Under each arm of a small quadcopter a clear window shows the pilot a coloured light, and it also has to hold the lamp, a 3 mm LED that lies along the arm with its axis 5 mm below the shell joint, at the window's inboard end. The window in the lower shell is 24 x 7 mm with 3 mm corners and has an inner ledge 0.75 mm wide, 8 mm below the joint; the upper shell's inside is 9.6 mm above the joint. The part drops in from above before the shells close, must not give way to a finger pressing from below, and is needed 200,000 times a year.

The part must be clear and survive knocks, so it is moulded in polycarbonate. A tray with 1.1 mm walls fills the window and reaches 2.6 mm below the ledge, with its lower edge rounded by 1.2 mm. At the ledge it is about 0.1 mm oversize, so it stays put while the craft is assembled.

A flange of 25.5 x 8.5 mm rests on the ledge and stops it falling out. To stop a finger pushing it in, two slim posts rise from the flange to 0.2 mm short of the upper shell. The closed body traps the lens, so it needs no screw or glue.

At the inboard end a block with an open-topped slot, 3.06 mm wide, cradles the LED. The LED drops in from above and shines along the tray. The slot is 0.06 mm wider than the LED and open at the top, so it only locates it: a drop of light-curing glue that suits polycarbonate holds it there.

The model, in build123d:

```python
"""Lamp lens."""

import functools
import math
from bisect import bisect
from build123d import *

WALL = 0.75  # the shells' wall, and the width of the window's ledge
DRAFT = 0.6
PLAY = 0.2
CROWN = [(0, 20.5), (20, 19.6), (38, 17.2), (55, 14.3), (72, 11.7), (90, 10.2), (108, 10), (122, 10.4), (150, 10.4)]  # height by distance from the centre
BELLY = [(0, 15.5), (38, 14.8), (55, 12.4), (72, 10.6), (90, 9.8), (104, 10), (122, 12), (150, 12)]  # depth likewise
HUMP = (4.6, 22, 10, 28)  # height, half width, centre y, half length
BAY_DEPTH = 21
BAY_FLAT = 11
BAY_BLEND = 30
TIGHT = 0.05
LENS_U, LENS_L, LENS_W, LENS_Z, LENS_SEAT, LENS_WALL = 86, 24, 7, -10.6, -8, 1.1
LED_D, LED_Z = 3, -5


@functools.cache
def slopes(table):
    rates = [[(q - p) / (b[0] - a[0]) for p, q in zip(a, b)] for a, b in zip(table, table[1:])]
    return [rates[0], *([2 * p * q / (p + q) if p * q > 0 else 0 for p, q in zip(a, b)] for a, b in zip(rates, rates[1:])), rates[-1]]


def along(table, s):
    """The values of a table at s, on a smooth curve that never overshoots them."""
    k = min(max(bisect([row[0] for row in table], s) - 1, 0), len(table) - 2)
    step = table[k + 1][0] - table[k][0]
    t, ends = (s - table[k][0]) / step, zip(table[k], table[k + 1], *slopes(tuple(table))[k : k + 2])
    return [a + t * t * (3 - 2 * t) * (b - a) + t * (1 - t) * step * ((1 - t) * p - t * q) for a, b, p, q in ends][1:]


def height(x, y, side):
    """How far the crown (side 1) or the belly (side -1) stands off the seam."""
    if side > 0:
        rise, wide, middle, long = HUMP
        return along(CROWN, math.hypot(x, y))[0] + rise * math.exp(-((x / wide) ** 2) - ((y - middle) / long) ** 2)
    depth = along(BELLY, math.hypot(x, y))[0]
    t = min(max((BAY_BLEND - abs(x)) / (BAY_BLEND - BAY_FLAT), 0), 1)
    return depth + (BAY_DEPTH - depth) * (t - math.sin(math.tau * t) / math.tau)


def drafted(outline, tip, root, draft=DRAFT):
    """An outline in the XY plane, drawn from root to tip with draft."""
    prism = Solid.extrude(Pos(0, 0, root) * outline, (0, 0, tip - root))
    return prism.draft(prism.faces().filter_by(Plane.XY, reverse=True), Plane((0, 0, root), z_dir=(0, 0, tip - root)), draft)


def rib(long, wide, tip, root, x=0, y=0, corner=0, draft=DRAFT):
    """A drafted rib or pocket along z, long in x and wide in y at its tip."""
    grow = abs(tip - root) * math.tan(math.radians(draft))
    face = Face.make_rect(long + 2 * grow, wide + 2 * grow)
    return drafted(Pos(x, y) * (face.fillet_2d(corner + grow, face.vertices()) if corner else face), tip, root, draft)


LED_X = -LENS_L / 2 - WALL

top = LENS_SEAT + LENS_WALL
with BuildPart() as lens:
    add(rib(LENS_L + TIGHT, LENS_W + TIGHT, LENS_Z, LENS_SEAT, corner=3))
    fillet(lens.edges().group_by(Axis.Z)[0], 1.2)
    add(rib(LENS_L + 2 * WALL, LENS_W + 2 * WALL, top, LENS_SEAT, corner=2))
    add(rib(LENS_L - 2 * LENS_WALL, LENS_W - 2 * LENS_WALL, LENS_Z + LENS_WALL, top + 1, corner=2), mode=Mode.SUBTRACT)
    with GridLocations(1, LENS_W - 0.2, 1, 2):  # two posts reach the upper shell, so that a finger can't push it in
        add(rib(1.5, LENS_WALL, height(LENS_U, 0, 1) - WALL - PLAY, top))
    add(rib(1.6, LED_D + 2.2, LED_Z + 0.3, top, LED_X + 0.85))  # the lamp's cradle
    with BuildSketch(Plane.YZ.offset(LED_X - 1)):
        with Locations((0, LED_Z + 2)):
            SlotCenterToCenter(4, LED_D + 0.06, rotation=90)
    extrude(amount=4, mode=Mode.SUBTRACT)

result = lens.part
```
